- One common axle for rope sheaves and cranks in a lifting grab: eight per product, 240 a year.
- It spans two steel walls, 60 over their outer faces, with reamed 25 mm holes. The walls are 12 thick in most places and 5 in others.
- A bush of 25 bore and 30 length turns on its middle.
- Datum: the rear wall's outer face. A flat locking plate, 4 or 6 thick, lies on it and is screwed to the wall; it must stop the axle from turning and creeping.
- The front end must not stand out.
- Worst load: 33 kN radially, at a crank between 12 mm walls.
- It is drawn out to the rear for service, outdoors.

Since every place is 60 over the walls, one length serves all eight: a plain cylinder, 24.95 across and 60 long, that ends flush in front.

At the crank the walls' middles are 48 apart and the bush spreads the load over 30. Bending is 16.5 kN × (24 − 7.5) mm = 272 N·m, or 178 MPa. Quenched and tempered 42CrMo4 leaves ample margin, and is harder than the walls.

A spigot 13 across and 4 long stands at the rear. It fits through the thinner locking plate and is welded into it, with a 1.5 bevel for the weld. Plate and axle then come out together after one screw. At the two cranks the 6 mm plate also carries a stretched spring and a guide link on pegs: unhook the spring and take off the link before the screw. The shoulder round the spigot sets the plate square. This steel must be preheated for welding. The front edge has a 1 mm chamfer, to find its way through wall, bush and second wall.

The model, in FreeCAD:

```python
"""Axle."""

import FreeCAD as App
import Part
from FreeCAD import Vector

TUBE_W = 60
BOSS_BEVEL = 1.5
AXLE_D = 24.95
AXLE_SPIGOT = 13
FLAG_T = 4
EDGE = 0.5  # half of the front edge's chamfer


def round_edges(part):
    edges = [e for e in part.Edges if isinstance(e.Curve, Part.Circle)]
    return sorted(edges, key=lambda e: e.CenterOfMass.z)


axle = Part.makeCylinder(AXLE_D / 2, TUBE_W, Vector(0, 0, -TUBE_W))
axle = axle.makeChamfer(2 * EDGE, [round_edges(axle)[0]])
spigot = Part.makeCylinder(AXLE_SPIGOT / 2, FLAG_T)
spigot = spigot.makeChamfer(BOSS_BEVEL, [round_edges(spigot)[-1]])

result = axle.fuse(spigot).removeSplitter()
Part.show(result)
```
